A suction cup's threaded stud needs an airtight seal against its holder, at up to -95 kPa, in slightly oily air at -10 to 70 °C. The seal sits in an aluminium washer and is bonded to it. From the washer's lower face, the washer is 1.0 mm thick, and it is 9.2 mm across; its hole is 7.6 mm for the first 0.5 mm and then opens at 45 degrees to 8.6 mm at the top. When tightened, a flat flange bears on the lower face and the flat holder on the upper one, with up to 625 N between them; the holder's port is countersunk to 4.3 mm.

The M4 stud runs through the middle. Next to the flange it is relieved to 3.5 mm over a height of 0.8 mm. Washer and seal must go on over the thread by hand and not fall off again when the cup is unscrewed. 100,000 are made each year.

The washer stops the clamping at 1.0 mm, so the rubber only has to be taller than that by the right amount. Two beads, back to back and each 0.15 mm proud, make it 1.3 mm high, and tightening squeezes them by 23%. They start at 6.2 mm across, well outside the port's countersink. Beside them the rubber lies up to 0.1 mm inside the washer's faces, which gives it room to bulge.

A web runs inward from the beads to a lip 0.25 mm thick with a 3.7 mm bore. The lip stretches 8% over the M4 thread and then lies free round the 3.5 mm relief, so the thread holds the ring on. A recess in the upper side keeps the web thin.

Nitrile stands the oil. It is moulded straight into the primed washer, whose bare faces shut the tool, so bonding needs no separate step.

The model, in build123d:

```python
"""Seal. Z = 0 is the crest of the lower bead; the washer's lower face lies BEAD_H above it."""

from math import radians, tan
from build123d import *

SINK_ANGLE = 90
WASHER_T = 1.0  # covers the thread's run-out
WASHER_HOLE_D = 7.6
FACING_D = 8.6  # leaves a bare land, on which the mould shuts and the holder bears
RECESS_D = 6.2
RECESS_DEPTH = 0.6
RECESS_R = 0.1
FUNNEL_D = 4.7
SEAL_BORE_D = 3.7  # passes the thread with 8% of stretch, and then lies free in the relief
SEAL_LIP_D = 4.4  # at the lip's root
SEAL_LIP_T = 0.25
BEAD_H = 0.15  # proud of each face of the washer: holder and flange squeeze the rubber by 23%
BEAD_W = 0.4
BEAD_R = 0.2
ROOM_H = 0.1  # beside the beads the rubber lies this far within the washer, so that it can bulge
ROOM_R = 0.5
WASHER_TOP = BEAD_H + WASHER_T
SEAL_H = WASHER_TOP + BEAD_H
SEAL_LIP_TOP = BEAD_H + SEAL_LIP_T
FACING_DEPTH = (FACING_D - WASHER_HOLE_D) / 2 / tan(radians(SINK_ANGLE / 2))


def corners(sketch, *places):
    """The corners of a half section that lie at these (radius, height)."""
    return [sketch.vertices().sort_by_distance((r, z, 0))[0] for r, z in places]


floor = SEAL_H - RECESS_DEPTH
bead_in, bead_out, bond = RECESS_D / 2, RECESS_D / 2 + BEAD_W, WASHER_HOLE_D / 2
flank = bond - bead_out
lower_bead = [(bead_in, 0), (bead_out, 0)]
upper_bead = [(bead_out, SEAL_H), (bead_in, SEAL_H)]
room, lip_root = (bond, WASHER_TOP - ROOM_H), (SEAL_LIP_D / 2, SEAL_LIP_TOP)
with BuildPart() as seal:
    # Two beads back to back, for flange and holder, and a web whose lip snaps into the relief
    with BuildSketch(Plane.XZ) as section:
        Polygon((SEAL_BORE_D / 2, BEAD_H), (bead_in - flank, BEAD_H), *lower_bead, (bond, BEAD_H + ROOM_H),
                (bond, WASHER_TOP - FACING_DEPTH), (FACING_D / 2, WASHER_TOP), room, *upper_bead,
                (bead_in, floor), (FUNNEL_D / 2, floor), lip_root, (SEAL_BORE_D / 2, SEAL_LIP_TOP), align=None)
        fillet(corners(section, *lower_bead, *upper_bead), BEAD_R)
        fillet(corners(section, room), ROOM_R)
        fillet(corners(section, (bead_in, floor), lip_root), RECESS_R)
    revolve(axis=Axis.Z)

result = seal.part
```
